Inside a caster's head tube, two ball bearings guide an upright stem. When the nut on top is tightened, something between the bearings must take its pull, or the balls will.

Requirements:
- Bearings: 12 × 28 × 8 mm, inner rings about 17 mm outside. Their outer rings rest on shoulders 40 mm apart.
- Stem: 11.98 mm, passing through.
- Head tube: 24 mm bore between the shoulders, fixed while the stem turns.
- Pull of the nut: about 5 kN, steady.
- Some damp may get in; the joint is seldom opened.
- Two are needed each year.

The part is a sleeve between the inner rings, exactly as long as the shoulders are apart: 40 mm. Shorter, and the nut would load the balls sideways.

The outside is 16 mm. That stays within the 17 mm inner rings, so the sleeve can't rub on the seals, and it leaves 4 mm all round to the fixed tube. A 1.9 mm wall gives a 12.2 mm bore that slips over the stem. The ring of metal measures 84 mm², so 5 kN makes 59 MPa.

It is turned from stainless 303, which stays clean in damp without plating that would alter its length. Both ends are faced square, with 0.3 mm chamfers.

The model, in FreeCAD:

```python
"""Stem spacer."""

import FreeCAD as App
import Part
from FreeCAD import Vector

HEAD_L = 72
HEAD_BORE = [(27.98, 8), (24, 48), (27.98, 56), (30, HEAD_L)]  # press seats for two 6001


def spacer(d, wall, length, edge=0.3):
    sleeve = Part.makeCylinder(d / 2, length).cut(Part.makeCylinder(d / 2 - wall, length))
    rims = [e for e in sleeve.Edges if isinstance(e.Curve, Part.Circle)]
    return sleeve.makeChamfer(edge, rims)


STEM_SPACER = (16, 1.9, HEAD_BORE[1][1] - HEAD_BORE[0][1])

result = spacer(*STEM_SPACER)
Part.show(result)
```
